- One of two legs that carry a robot's nodding head above its turning neck. The second is the same piece, turned half round.
- Datum: top of the neck's 50 mm flange, on its axis; x sideways.
- Flange: M4 threads at (±10.5, ±16.5), two for each leg. Its 18 mm bore carries cables and stays open.
- Nod axis: 87.5 mm up, along x. A hub 46 mm long stands between the legs and has 10.5 mm spigots beyond. It is lowered in from above. Its ends have M3 threads 7.9 mm below the axis, 5.6 mm fore and aft.
- An 8 mm bar on the head, 18 mm in front of the axis, must meet the legs 3 degrees past 20 up and 15 down.
- A neck sleeve, 33 mm inside radius near the axis, is fixed 3 mm above the datum at (40, 26) and opposite.
- Loads: 15 N on the screen, 187.5 mm up; 3 N m on the stop.
- 2,000 a year.

A single bend in 3 mm 5052-H32 gives a foot on the flange and an upright beside the hub. The upright is 34 mm wide, so its corners stay inside the sleeve. Pressing the screen bends the two legs with 2.8 N m at the foot, which stresses the uprights to less than 3 MPa.

An open slot at the top, 10.7 mm wide with a lead-in, lets the hub drop in with its spigots. Two M3 screws below the axis then hold it.

The end stop is cut into the leg: a notch whose radial edges meet the bar at 23 degrees up and 18 down. At 3 N m that is 167 N, shared by both legs. Only the front notch works, but I cut one in each edge, because the second leg stands turned round. That way one part serves both sides.

The foot is cut back round the cable bore. An ear runs out past the upright's edge, with a tapped M3 hole for the sleeve.

The model, in build123d:

```python
"""Yoke leg. Drawn for +x; two of them and the tilt hub make the yoke.
z counts from the floor: the datum, the top of the neck's flange, lies at z = 892.5."""

import math
from build123d import *

TILT_Z, TILT_UP, TILT_DOWN = 980, 20, 15
NECK_LUG = (40, 26)
HEAVY = 4
THICK = 3
CLEAR = {3: 3.4, 4: 4.5, 5: 5.5}  # screw holes
BRIDGE_Z = 872
HORN_Z = 14.5
GEAR_WEB = 3
GEAR_FAR = HORN_Z + GEAR_WEB  # goes into the height of the neck's flange
TILT_OVERRUN = 3
PAN_GEAR_TOP = GEAR_FAR - HEAVY
PAN_FOOT = -34
PAN_TOP = 5
PAN_SHAFT = ((25, PAN_FOOT - 4.5, PAN_TOP), (28, PAN_TOP, PAN_GEAR_TOP), (50, PAN_GEAR_TOP, PAN_GEAR_TOP + 7))
PAN_BORE = 18
YOKE_Z, YOKE_X, YOKE_W, YOKE_SCREW, YOKE_OVER = BRIDGE_Z + PAN_SHAFT[-1][2], 26, 34, (10.5, 16.5), 16  # the last: its top, above the axle
SPIGOT_D = 10.5
TILT_HUB_PCD = 19.4
STOP_BAR_D = 8
STOP_BAR_R = 18


def polar(r, angles):
    return [(r * math.cos(math.radians(a)), r * math.sin(math.radians(a))) for a in angles]


def grid(w, h, x=0, y=0):
    return [(x + i * w / 2, y + j * h / 2) for j in (1, -1) for i in (1, -1)]


def folded(t, *line):
    """The section of a sheet along its middle line, with square bends of inner radius t."""
    line = [Vector(*point) for point in line]
    lefts = [Vector(0, 0, 1).cross(b - a).normalized() for a, b in zip(line, line[1:])]
    mitres = [lefts[0], *(a + b for a, b in zip(lefts, lefts[1:])), lefts[-1]]
    sides = {side: [point + mitre * (side * t / 2) for point, mitre in zip(line, mitres)] for side in (1, -1)}
    section = Face(Wire.make_polygon(sides[-1] + sides[1][::-1]))
    for k in range(1, len(line) - 1):
        for side, points in sides.items():
            inner = side * lefts[k - 1].cross(lefts[k]).Z > 0
            section = section.fillet_2d(t if inner else 2 * t, [section.vertices().sort_by_distance(points[k])[0]])
    return section


def holes(plane, spots, d, depth=None):
    """Holes in the piece that is being built: through all, or so deep to each side of the plane."""
    with Locations([plane.location * Pos(*spot) for spot in spots]):
        Cylinder(d / 2, 2 * (depth or 1500), mode=Mode.SUBTRACT)


def round_corners(piece, axis, along, at, r):
    """Rounds the short edges parallel to axis whose middle lies at that place along another axis."""
    fillet(piece.edges().filter_by(axis).filter_by_position(along, at - 0.01, at + 0.01), r)


def at(origin, z_dir, x_dir=None):
    return Plane(origin=origin, z_dir=z_dir, x_dir=x_dir).location


TILT_PLACE = at((0, 0, TILT_Z), (1, 0, 0), (0, 0, 1))
TILT_HUB_SCREWS = polar(TILT_HUB_PCD / 2, (145, 215))
YOKE_SCREWS = grid(2 * YOKE_SCREW[0], 2 * YOKE_SCREW[1])

leg, foot, edge, toe = YOKE_X - THICK / 2, YOKE_Z + THICK / 2, YOKE_X - 2 * THICK - 0.5, YOKE_W / 2 + THICK
with BuildPart() as yoke:
    extrude(Plane.XZ * folded(THICK, (edge - 1, foot), (leg, foot), (leg, TILT_Z + YOKE_OVER)), YOKE_W / 2, both=True)
    round_corners(yoke, Axis.X, Axis.Z, TILT_Z + YOKE_OVER, 2)
    with BuildSketch(Plane.XY.offset(YOKE_Z)) as sole:
        with Locations((0.5, -YOKE_SCREW[1] - 7)):
            Rectangle(edge - 0.5, YOKE_SCREW[1] + 7 + toe, align=Align.MIN)
        with Locations((0.5, toe)):  # carries the sleeve
            Rectangle(NECK_LUG[0] + 6, 2 * (NECK_LUG[1] - toe), align=Align.MIN)
        fillet(sole.vertices(), 1.5)
        Circle(PAN_BORE / 2 + 0.5, mode=Mode.SUBTRACT)
    extrude(amount=THICK)
    with BuildSketch(Plane(TILT_PLACE * Pos(0, 0, YOKE_X))):  # a notch for the stop bar in each edge, as the other leg is turned round
        edge_on = TILT_OVERRUN + math.degrees(math.asin(STOP_BAR_D / 2 / STOP_BAR_R))
        Polygon((0, 0), *polar(YOKE_W, (90 - TILT_UP - edge_on, 90, 90 + TILT_DOWN + edge_on)), align=None)
        mirror(about=Plane.XZ)
        Circle(STOP_BAR_R - STOP_BAR_D / 2 - 0.8, mode=Mode.SUBTRACT)
        SlotCenterPoint((YOKE_OVER, 0), (0, 0), SPIGOT_D + 0.2)  # the hub drops in from above
        with Locations(Location((YOKE_OVER, 0), 90)):
            Trapezoid(SPIGOT_D + 2.2, 2, 45, align=(Align.CENTER, Align.MIN))  # lead-in
    extrude(amount=-THICK, mode=Mode.SUBTRACT)
    holes(Plane(TILT_PLACE), TILT_HUB_SCREWS, CLEAR[3])
    holes(Plane.XY, YOKE_SCREWS[::2], CLEAR[4])
    holes(Plane.XY, [NECK_LUG], 3)  # tapped M3

result = yoke.part
```
